- In a four-pole residual current device, takes phase L2 through the ring transformer that compares all four currents.
- Datum: the device's middle (x, y) and the rail's face (z), in mm.
- Start: the underside of a copper contact at z 30.2, flat over x −14.5 to −3.5 and y −3.2 to −7.5. Under it a plastic wall fills y −2 to −3.5, up to z 29.
- Passage: a ceramic bush with a 3.4 bore along y, at x −4.5, z 21, from y −7.8 to −22.6.
- End: the side of an upright 3 mm copper rod at y −23.5, x −5, from z 19.5 to 25.
- Both ends are welded, the second once the bush is on.
- The other three conductors, 3 mm thick, run through the bush at (4.5, 21), (−4.5, 12) and (4.5, 12). Keep 5.5 mm of air to them at 400 V.
- Current 20 A.
- 2,000 a year.

A single bend is enough: down from the contact, then straight back through the bush. The conductor is 3 mm round copper, cut and bent. Its section is 7.1 mm², so 20 A gives 2.8 A/mm², and it slides through the 3.4 mm bore with 0.2 mm all round. To the nearest conductors, 9 mm away between centres, 6 mm of air remain. An epoxy coat adds insulation on the upright leg only: the bore has no room for it, and both ends stay bare for the welds.

The upright leg stands at x −4.5, y −5.5, in line with the bore, so no sideways bend is needed. There the contact still covers all but 0.5 mm of the rod's end, and the plastic wall is 0.5 mm away. The bend has a centre-line radius of 3 mm. It ends 0.7 mm inside the bore's mouth, where the rod's axis is less than 0.1 mm off the bore's. The inside of the bend rises 0.17 mm there, so the bare rod still passes, with 0.03 mm left.

The straight leg ends at y −23.5, flush against the upright rod. That leaves 0.9 mm showing beyond the bush for the weld.

The model, in OpenSCAD:

```openscad
// Primary L2.

$fn = 96;

sum_z = 16.5;
primary_d = 3;
primary_r = 3;
primary_offset = 4.5;
primary_ys = [-5.5, -25];
rcd_contact_z = 30.2;
eps = 0.01;

// From a fixed contact straight through the transformer; only the upright leg is coated with epoxy.
module primary_line() {
    near = primary_ys[0];
    end = primary_ys[1] + primary_d / 2;
    eye = -primary_offset;
    z = sum_z + primary_offset;

    // down from the contact
    translate([eye, near, z + primary_r - eps])
        cylinder(d = primary_d, h = rcd_contact_z - z - primary_r + eps);

    // bend
    translate([eye, near - primary_r, z + primary_r])
        rotate([90, 0, 90])
            rotate([0, 0, -90])
                rotate_extrude(angle = 90)
                    translate([primary_r, 0])
                        circle(d = primary_d);

    // through the transformer
    translate([eye, end, z])
        rotate([-90, 0, 0])
            cylinder(d = primary_d, h = near - primary_r - end + eps);
}

primary_line();
```
